The speaker of a desk robot fires up through slots in the lid. Without a closed space behind it, sound from its back cancels the front. This part gives it that space and holds it in place.

Datum: the drum's axle at mid-width, z up. The speaker is 24 × 15 × 4 mm, centred on z, and weighs 3 g. Its front presses a foam gasket, 1.5 mm thick when free, against the lid's seat at z 38; about 1 mm of foam should remain. Two bosses hang from the lid at x ±17.5 mm and end at z 34, cored for 2 mm thread-forming screws driven from below. A circuit board's top is at z 22.6; leave 6 mm above it for parts and leads. The speaker's two-wire lead must get out. 20,000 a year, dry indoor use.

Height is scarce: from the lid's seat at 38 down to 28.6 there are 9.4 mm for foam, speaker, air and floor. I end the cup at z 29.8, which leaves 7.2 mm over the board.

The speaker drops into a pocket of 24.3 × 15.3 mm and rests on a ledge at z 32.95. Its front then lies 1.05 mm below the lid, so the ledge, not the screws' torque, sets the foam's squeeze. The foam in turn presses the speaker onto the ledge and seals its back.

Below the ledge remain 22 × 13 × 1.75 mm, only 0.5 cm³. Bass will be thin; speech has to be judged by ear.

Two ears, 2 mm thick, meet the bosses. A notch 1.8 mm wide lets the lead out, and a drop of sealant closes it. The cup is moulded in ABS and draws straight from its mould. Its side walls are 1.4 mm thick beside the speaker and 2.6 mm below the ledge, where sink marks would be out of sight.

The model, in FreeCAD:

```python
"""Speaker chamber."""

import FreeCAD as App
import Part
from FreeCAD import Vector
from math import radians, tan

WALL = 2
DRAFT = 0.6
CLEAR = 2.3
SPEAKER_L, SPEAKER_W, SPEAKER_T, SPEAKER_SEAT = 24, 15, 4, 38
GASKET_GAP = 1.05
CHAMBER_FLOOR, CHAMBER_EAR, LEAD_WAY_X = 29.8, 34, 8
SPEAKER_SCREWS = [(x, 0) for x in (-17.5, 17.5)]


def lean(height, angle=DRAFT):
    """How far a drafted wall leans over its height."""
    return abs(height) * tan(radians(angle))


def outline(place, length, width, corner, z):
    """A rectangle about place at height z, with rounded corners if corner is not 0."""
    x, y = place
    a, b = length / 2 - corner, width / 2 - corner
    centres = [Vector(x + a, y + b, z), Vector(x - a, y + b, z), Vector(x - a, y - b, z), Vector(x + a, y - b, z)]
    if not corner:
        return Part.makePolygon(centres + centres[:1])
    starts = [Vector(corner, 0, 0), Vector(0, corner, 0), Vector(-corner, 0, 0), Vector(0, -corner, 0)]
    edges = []
    for i in range(4):
        j = (i + 1) % 4
        edges.append(Part.makeCircle(corner, centres[i], Vector(0, 0, 1), 90 * i, 90 * (i + 1)))
        edges.append(Part.LineSegment(centres[i] + starts[j], centres[j] + starts[j]).toShape())
    return Part.Wire(edges)


def hole(place, d, mouth, floor):
    x, y = place
    return Part.makeCylinder(d / 2, mouth - floor, Vector(x, y, floor))


def pad(place, length, width, corner, root, tip, draft=DRAFT):
    """Block, rib or pocket along Z, length by width at the tip and drafted from the root."""
    more = lean(tip - root, draft)
    root_corner = corner + more if corner else 0
    return Part.makeLoft([
        outline(place, length + 2 * more, width + 2 * more, root_corner, root),
        outline(place, length, width, corner, tip),
    ], True, True)


ORIGIN = (0, 0)
SPEAKER_Z = SPEAKER_SEAT - GASKET_GAP - SPEAKER_T

wall, rim = 1.4, SPEAKER_SEAT - 1

chamber = pad(ORIGIN, SPEAKER_L + 0.3 + 2 * wall, SPEAKER_W + 0.3 + 2 * wall, 3.4, CHAMBER_EAR, CHAMBER_FLOOR, draft=1)
chamber = chamber.multiFuse([
    pad(ORIGIN, SPEAKER_L + 0.3 + 2 * wall, SPEAKER_W + 0.3 + 2 * wall, 3.4, CHAMBER_EAR, rim),
    pad(ORIGIN, 2 * SPEAKER_SCREWS[1][0] + 6, 6, 2.9, CHAMBER_EAR, CHAMBER_EAR - WALL),
]).removeSplitter()

chamber = chamber.cut(pad(ORIGIN, SPEAKER_L + 0.3, SPEAKER_W + 0.3, 2, rim, SPEAKER_Z))
chamber = chamber.cut(pad(ORIGIN, SPEAKER_L - 2, SPEAKER_W - 2, 1, SPEAKER_Z, CHAMBER_FLOOR + wall))
for screw in SPEAKER_SCREWS:
    chamber = chamber.cut(hole(screw, CLEAR, CHAMBER_EAR, CHAMBER_FLOOR))
chamber = chamber.cut(pad((LEAD_WAY_X, -SPEAKER_W / 2), 1.8, 6, 0, rim + 1, CHAMBER_FLOOR + wall + 0.2, 1))  # way for the lead, which a drop of sealant closes

result = chamber.removeSplitter()
Part.show(result)
```
